- **Where it works:** inside a stainless box at the root of a water-jet digging tool. Water enters from the side and must leave along the tool, at right angles.
- **Need:** turn the flow with little loss, as the pump has only 6 bar to spend.
- **Flow:** 680 m³/h of seawater with some sand, arriving at 10 m/s from a 154 mm bore.
- **Box, inside:** 280 mm high; 180 mm along the inflow and 220 mm along the outflow. The two axes cross in the middle of that plan. Both ends along the outflow are open until the vanes are in.
- **Arrangement:** four vanes share the turn, in a row across the corner. Each is set 38 mm from the next along both axes.
- **Fixing faces:** top and bottom of the box.
- **Quantity:** 8 a year.

Water that meets a plain box corner breaks away from the inner edge and wastes pressure. A row of curved vanes splits it into narrow streams that each turn smoothly.

Each vane is a quarter circle of 50 mm outside radius. Its leading edge lies along the inflow and its trailing edge along the outflow. Four of that size fit the box at the given spacing.

It is a 3 mm strip of 316, laser-cut and rolled, so it needs no tool. The height of 279.7 mm lets it slide into the 280 mm box and leaves a gap that the weld closes at top and bottom.

Turning the flow takes about 2.8 kN, or 0.7 kN a vane if they share it. Over the 280 mm span the curved section bends at about 60 MPa. A flat 3 mm strip would be far weaker.

CAD program (build123d, mm):

```python
"""Header vane. Its height lies along y, half to each side of the origin; the water meets it along x at the origin, and leaves it along z."""

from collections import namedtuple
from build123d import *

WELD_PLAY = 0.3  # the vane is this much shorter than the box is high inside; the welds close the gap
Section = namedtuple("Section", "w h wall r")
HEADER = Section(300, 200, 10, 15)
VANE_R = 50
VANE_T = 3
height = HEADER.w - 2 * HEADER.wall

with BuildPart() as part:
    with BuildSketch(Plane.XZ):
        with Locations((0, VANE_R)):
            Circle(VANE_R)
            Circle(VANE_R - VANE_T, mode=Mode.SUBTRACT)
        Rectangle(VANE_R, VANE_R, align=Align.MIN, mode=Mode.INTERSECT)
    extrude(amount=(height - WELD_PLAY) / 2, both=True)

result = part.part
```
